Four motor leads, each 1.6 mm thick, leave a cast cap through a notch in its wall, and this part must close the notch, guard the leads from its edges and keep a pull off their solder joints. Starting at the stator's end face, the notch runs 9 mm along the motor; it is 7.5 mm wide at that open end and 6.5 mm at the closed end. The wall is 2.3 to 2.6 mm thick. The cap slides over the part after the leads are soldered, and the part must not pull out afterwards. It may stand 4 mm above the wall. Expect oil, dust and warmth; 20,000 a year.

Soft nitrile rubber resists oil, and it can both seal the notch and grip the leads. The leads pass as a square bundle, 3.2 mm across, through a square hole of 2.88 mm. That squeezes them by a tenth, so a pull on the cable ends in the rubber.

The neck is a wedge with the notch's own taper, 7.5 mm wide at the open end, so the cap slides on easily and tightens at the end of its travel. It is 2.8 mm deep, a little more than the wall.

Outside, a plate of 10 × 11.5 mm and 1 mm thick covers the notch's edges, except for the first millimetre at the open end. Inside, a lip on each side reaches 1 mm past the neck's widest part and stops the grommet from being pulled out. The mould parts under the plate, and the lips are soft enough to strip out of it without slides.

The part in build123d (millimetres):

```python
"""Grommet. The origin is under the middle of the plate, 6 mm from the stator's end face; x runs along the motor toward the notch's closed end, and z out of the motor."""

import math
from build123d import *

SHUT_OFF = 3  # degrees, on the edges of a notch, where one half of a die or mould shuts on the other
CAST_R = 0.8  # inside corners
EDGE = 0.2
FLANGE_L = 15
RING_L = 36
ADAPTER_L = 10.5
ADAPTER_X = FLANGE_L + RING_L
MOTOR_X = ADAPTER_X + ADAPTER_L
CAP_L = 11
STACK_L = 32
REAR_ROOM_DEPTH = 9
STATOR_X = MOTOR_X + CAP_L
REAR_CAP_X = STATOR_X + STACK_L
REAR_X = REAR_CAP_X + CAP_L
LEAD_D = 1.6  # 22 AWG
GROMMET_W, GROMMET_L, GROMMET_T, GROMMET_R = 11.5, 10, 1, 0.6
GROMMET_HOLE = 0.9 * 2 * LEAD_D  # square: it squeezes the four leads by a tenth, and keeps a pull off their solder joints
NOTCH_W, GROMMET_NECK, BARB, BARB_L, BARB_T = 7.5, 2.8, 1, 3.5, 1
GROMMET_X = REAR_X - GROMMET_L / 2


def lean(depth, angle):
    return depth * math.tan(math.radians(angle))


def rounded(points, plane=Plane.XY):
    """A polygon; a third number rounds that corner."""
    with BuildSketch() as sketch:
        Polygon(*[p[:2] for p in points], align=None)
        for x, y, radius in [p for p in points if len(p) == 3]:
            fillet(sketch.vertices().sort_by_distance((x, y, 0))[0], radius)
    return plane * sketch.sketch


front, rear = REAR_CAP_X - GROMMET_X, REAR_CAP_X + REAR_ROOM_DEPTH - GROMMET_X
wide, narrow = NOTCH_W / 2, NOTCH_W / 2 - lean(REAR_ROOM_DEPTH, SHUT_OFF)
with BuildPart() as grommet:
    with BuildSketch():
        RectangleRounded(GROMMET_L, GROMMET_W, GROMMET_R)
    extrude(amount=GROMMET_T)
    fillet(grommet.faces().sort_by(Axis.Z)[-1].edges(), EDGE)
    extrude(rounded([(front, -wide), (rear, -narrow), (rear, narrow), (front, wide)]), amount=-GROMMET_NECK)
    with BuildSketch(Plane.XY.offset(-GROMMET_NECK)):  # a lip behind the cap's wall, each side
        with Locations((rear - BARB_L / 2 - CAST_R, 0)):
            RectangleRounded(BARB_L, NOTCH_W + 2 * BARB, GROMMET_R)
            Rectangle(BARB_L, NOTCH_W - 3 * BARB, mode=Mode.SUBTRACT)
    extrude(amount=-BARB_T)
    with BuildSketch():
        RectangleRounded(GROMMET_HOLE, GROMMET_HOLE, GROMMET_R)
    extrude(amount=2 * GROMMET_NECK, both=True, mode=Mode.SUBTRACT)

result = grommet.part
```
